When a hole saw breaks through, the loose steel disc has to be pushed out of the cup and clear of the teeth, and this spring does it. It stands on the cup's floor around a pilot drill of 5.97 to 6.0 mm, with the tooth edges 29.3 mm above the floor; at rest it should reach 8 to 12 mm past them, push with 15 to 30 N when pressed level with them, and let the saw cut 12 mm deep, though users will sometimes press it fully shut. It must stay on the pilot by itself yet pull off by hand, while the saw turns clockwise seen from behind and the work drags on the spring's front end, in cutting oil and chips; yearly need, 20,000.

I coil it cold from 1 mm spring steel wire, then stress relieve, preset and blacken it.

The main coils are 8.2 mm in mean diameter, which leaves 0.6 mm a side round the pilot. Ten active coils give about 1.9 N/mm. The free length of 39.2 mm stands 9.9 mm past the teeth and pushes with 18.5 N when level with them.

Twelve turns in all close to 13 mm, so a cut can go 16 mm deep. The three open turns near the front have the widest gap, 3.2 mm, and set the limit when shut: 81,500 × 3.2 / (π × 8.2²) = 1235 MPa. Preset wire bears about 1250, so presetting is essential.

The rear coil is 5.8 mm inside, 0.17 under the pilot, and holds by friction. I wind the spring left-handed, so that drag from the work tightens this coil. The front coil is closed, to give the disc a flat push.

CAD program (CadQuery, mm):

```python
"""Ejector spring. Left-hand coil: tight at the rear, open along its length, closed at the front."""

import cadquery as cq

WIRE = 1
COIL_R = 4.1
OPEN_PITCH = 4.2
CLOSED_PITCH = 1.1
GRIP_R = 3.4  # the rear coil is wound smaller than the pilot, and slides on and off with about 20 N
CUP_PITCH = 3.35  # the coils inside the cup lie closer, which eases the wire
COILS = [(1, GRIP_R, CLOSED_PITCH), (0.5, (GRIP_R + COIL_R) / 2, CUP_PITCH), (6.5, COIL_R, CUP_PITCH),
         (3, COIL_R, OPEN_PITCH), (1, COIL_R, CLOSED_PITCH)]  # turns, radius, pitch

start = cq.Location((GRIP_R, 0, WIRE / 2))  # x points outward from the coil's axis
spring = cq.Workplane()
for turns, radius, pitch in COILS:
    path = cq.Wire.makeHelix(pitch, turns * pitch, radius, center=cq.Vector(-radius, 0, 0), lefthand=True)
    coil = cq.Workplane("XZ").circle(WIRE / 2).sweep(path, isFrenet=True)
    spring = spring.union(coil.val().moved(start))
    start = (start * cq.Location((-radius, 0, 0))
             * cq.Location((0, 0, turns * pitch), (0, 0, 1), -360 * turns)
             * cq.Location((radius, 0, 0)))

result = spring
```
